Design the plate that joins a drone motor to the frame at the end of its arm. Take the motor's axis as datum, with x pointing outward along the arm. The motor has four M3 threads on a 25 mm circle, at 45° to x, and is screwed on from below. The frame is open in the middle and offers M2.5 threads at (-22, ±16.5) and (24, ±18).

A clip 7 mm across holds the motor's shaft at its lower end and must stay reachable. The three motor leads arrive from -x in a flat sleeve, 9 wide and 3.8 high, lying on the plate. They must be held down at x = -24.5 with a 2.5 mm cable tie, because the rotor turns just above. The rotor lifts with 28 N and reacts with 0.58 N m. It works outdoors in dust and vibration. We need 720 a year.

All features run straight through, so this is flat sheet: 7075, 2 mm thick, laser-cut in one pass. The alloy's strength lets a thin plate span the open frame under 28 N.

The outline is 61 x 54 mm and reaches just past the four frame screws, which have 2.9 mm holes. The motor's screws have 3.4 mm holes. A 10 mm hole in the centre leaves room round the 7 mm shaft clip for a tool.

For the leads I put two 3.2 mm holes at y = ±5, x = -24.5. The tie goes down one and up the other, and draws the sleeve flat on the plate, away from the rotor. There are also three slots, 4 mm wide, between the motor's screws and the edge. Outer corners are rounded to 2.5.

CAD program (CadQuery, mm):

```python
"""Motor plate."""

import math
import cadquery as cq

CLEAR = {2.5: 2.9, 3: 3.4}
PLATE_T = 2
MOTOR_TIE_X, MOTOR_TIE_Y, MOTOR_TIE_HOLE = -24.5, 5, 3.2
FRAME_CORNER = 2.5
BOSS_Y = 16.5
FRAME_HALF = [(-29, BOSS_Y), (-25, 21), (-14, 21), (12, 27), (18, 27), (29, 22), (32, 15), (27, 8)]
PLATE_SCREWS = [(-22, 16.5), (-22, -16.5), (24, 18), (24, -18)]
MOTOR_PLATE_HOLE, PLATE_SLOT_W, PLATE_SLOTS = 10, 4, [((21, -8), (21, 8)), ((-8, 15.5), (11, 19)), ((-8, -15.5), (11, -19))]
MOTOR_PCD = 25


def polar(r, angle):
    return r * math.cos(math.radians(angle)), r * math.sin(math.radians(angle))


def both_sides(half):
    """An outline from its half above the x axis."""
    return [(x, -y) for x, y in half] + half[::-1]


MOTOR_SCREWS = [polar(MOTOR_PCD / 2, a) for a in (45, 135, 225, 315)]

plate = (
    cq.Workplane("XY")
    .polyline(both_sides(FRAME_HALF))
    .close()
    .extrude(PLATE_T)
    .edges("|Z")
    .fillet(FRAME_CORNER)
)

for (ax, ay), (bx, by) in PLATE_SLOTS:
    length = math.hypot(bx - ax, by - ay) + PLATE_SLOT_W
    angle = math.degrees(math.atan2(by - ay, bx - ax))
    slot = (
        cq.Workplane("XY")
        .center((ax + bx) / 2, (ay + by) / 2)
        .slot2D(length, PLATE_SLOT_W, angle)
        .extrude(PLATE_T)
    )
    plate = plate.cut(slot)

plate = (
    plate.faces(">Z")
    .workplane(origin=(0, 0, PLATE_T))
    .tag("top")
    .hole(MOTOR_PLATE_HOLE)
    .workplaneFromTagged("top")
    .pushPoints(MOTOR_SCREWS)
    .hole(CLEAR[3])
    .workplaneFromTagged("top")
    .pushPoints(PLATE_SCREWS)
    .hole(CLEAR[2.5])
    .workplaneFromTagged("top")
    .pushPoints([(MOTOR_TIE_X, MOTOR_TIE_Y), (MOTOR_TIE_X, -MOTOR_TIE_Y)])
    .hole(MOTOR_TIE_HOLE)
)

result = plate
```
